A hand-launched survey drone of up to 3.2 kg lands on its belly on grass and grit, and this part takes the rubbing in place of the painted pod. It is fixed to a flat pad under the pod, whose datum is the centre of a 58 mm camera opening: the pad is 40 mm wide with round ends, reaches 81 mm forward and 85 mm aft, and widens to a 68 mm circle round the opening. The worst landing brakes the aircraft at 10 g, crews need to find the balance point, 67 mm aft of the datum, by touch from below, and the yearly need is 60.

A flat pad calls for a flat piece, so this is an outline routed from 1 mm polycarbonate, which is tough, takes scratches without cracking and weighs about 6 g at this size. A laser would char this plastic. A 1 mm cutter leaves a radius of 0.5 mm in the inner corners, which takes only 0.2 mm off the depth of the notches described below.

It covers the whole pad. The hole is 59 mm, half a millimetre clear of the camera opening all round, so a slightly shifted skid doesn't narrow the view. That leaves a rim 4.5 mm wide.

Glue holds it, because screw heads would wear and catch. If the skid takes the whole braking force, 3.2 kg at 10 g is 314 N over some 4,600 mm², or 0.07 MPa, which is little for a glued joint.

The balance point is marked by a V-notch in each long edge, 3 mm deep. Two fingertips find the notches from below, and the aircraft can be balanced on them.

The model, in build123d:

```python
"""Belly skid. y points aft, and the datum, the camera opening's centre, lies at y = 151. The underside is z = 0, and the top is glued to the pad."""

from build123d import *

LEFT, RIGHT = 1, -1
SIDES = (LEFT, RIGHT)
BALANCE_Y, BALANCE_NOTCH = 218, 3  # the centre of mass belongs over the skid's two notches, within 7 either way: 5 to 10% of the mean chord ahead of the neutral point at y = 240
CAMERA_Y = 151
SKID_T, SKID_W, SKID_Y, SKID_RING = 1, 40, (70, 236), 5
PORT_D = 58


def skid_outline():
    with BuildSketch() as skid:
        with Locations((0, sum(SKID_Y) / 2)):
            SlotOverall(SKID_Y[1] - SKID_Y[0], SKID_W, rotation=90)
        with Locations((0, CAMERA_Y)):
            Circle(PORT_D / 2 + SKID_RING)
    return skid.sketch


with BuildPart() as skid:
    with BuildSketch():
        add(skid_outline())
        with Locations((0, CAMERA_Y)):
            Circle(PORT_D / 2 + 0.5, mode=Mode.SUBTRACT)
        with Locations(*[(side * SKID_W / 2, BALANCE_Y) for side in SIDES]):  # marks of the balance point
            RegularPolygon(BALANCE_NOTCH, 4, mode=Mode.SUBTRACT)
    extrude(amount=SKID_T)

result = skid.part
```
